Each folding arm of a spraying drone is pulled shut by a hand lever that works as a toggle with an M6 bolt. From the lever's pivot axis, with x outward along the arm: the pivot is a 6 mm shoulder screw through a fixed lug 16 mm wide, with 32.2 mm for the lever between its washers; at x = 76 a 12 mm pin holds the bolt, which runs back to a 6 x 16 mm cross pin at x = 21, 0.5 mm above the axis, and ends 10 mm beyond the 12 mm pin's centre. A second lug, also 16 mm wide, stands at x = 38 to 54, up to 8 mm above the axis, with a hole at x = 47 for the 5 mm pin of a sprung M8 plunger carried by the lever, with 7.8 mm of thread. The joint's body lies 8 mm below the axis. Shut, the bolt pushes with 1.5 kN; opened by up to 75°, the bolt swings right over. 1,200 a year, outdoors.

Both lugs and the bolt lie in the middle, so the lever is a channel that straddles them: 32 mm wide with a 16.4 mm slot. Its cheeks also cover the ends of the cross pin and keep it from sliding out.

The cheeks are 7.8 mm thick, which gives the plunger its full thread. Strength then follows easily. Beside the 12 mm bore about 100 mm² is left in the two cheeks, so 1.5 kN makes 15 MPa on average.

The underside is 7.5 mm below the axis, half a millimetre off the joint's body. A 3 mm roof joins the cheeks and gives the hand a smooth top. It has two windows, and the bolt's end swings through the outer one when the lever is open.

The distance between the bores sets the toggle, so both are reamed in the same set-up. The lever is milled from a block of 7075-T6 in three set-ups, tumbled and anodised.

The part in CadQuery (millimetres):

```python
"""Latch lever. A channel, whose cheeks cover the ends of the cross pin.

The pivot's axis lies at x = -9, z = 38; x runs outward along the arm, and z up from the arm's own axis; the joint's body reaches up to z = 30.
"""

import cadquery as cq

HINGE_R = 30
RAIL_W, LUG_W, LUG_TOP = 32, 16, 46
FORK_PLAY = 0.2
LATCH_X = -9
LATCH_Z = 38
LATCH_PIN_D = 6
KNEE_X = 67
KNEE_D = 12
LOCK_X = 38
LEVER_EYE_R, LEVER_NOSE, LEVER_TOP = 7.5, 83, 49
LEVER_TAIL, LEVER_LOW = LATCH_X - LEVER_EYE_R, LATCH_Z - LEVER_EYE_R

LEVER_CORNERS = [(LEVER_TAIL, LEVER_LOW, LEVER_EYE_R), (LEVER_NOSE - 7, LEVER_LOW, 6), (LEVER_NOSE, LEVER_TOP - 6, 3),
                 (LEVER_NOSE, LEVER_TOP, 2), (LEVER_TAIL, LEVER_TOP, 6)]  # x, z, radius
LEVER_HOLES = [(LATCH_X, LATCH_PIN_D, RAIL_W), (KNEE_X, KNEE_D, RAIL_W), (LOCK_X, 8, (RAIL_W - LUG_W) / 2)]  # x, d, depth
LEVER_WINDOWS = [(LOCK_X + 2, 18), (KNEE_X - 1, 24)]  # the eye bolt's tip swings through the outer one

fork = LUG_W / 2 + FORK_PLAY

lever = (
    cq.Workplane("XZ", origin=(0, RAIL_W / 2, 0))
    .polyline([(x, z) for x, z, _ in LEVER_CORNERS])
    .close()
    .extrude(RAIL_W)
)
for x, z, radius in LEVER_CORNERS:
    lever = lever.edges(cq.selectors.NearestToPointSelector((x, 0, z))).fillet(radius)

channel = (
    cq.Workplane("XY")
    .box(LEVER_NOSE - LEVER_TAIL, 2 * fork, LUG_TOP - HINGE_R, centered=(False, True, False))
    .translate((LEVER_TAIL, 0, HINGE_R))
)
lever = lever.cut(channel)

for x, length in LEVER_WINDOWS:
    window = (
        cq.Workplane("XY", origin=(x, 0, LUG_TOP))
        .rect(length, 13)
        .extrude(LEVER_TOP - LUG_TOP)
        .edges("|Z")
        .fillet(3.5)
    )
    lever = lever.cut(window)

for x, d, depth in LEVER_HOLES:
    lever = lever.cut(cq.Workplane("XZ", origin=(x, RAIL_W / 2, LATCH_Z)).circle(d / 2).extrude(depth))

result = lever
```
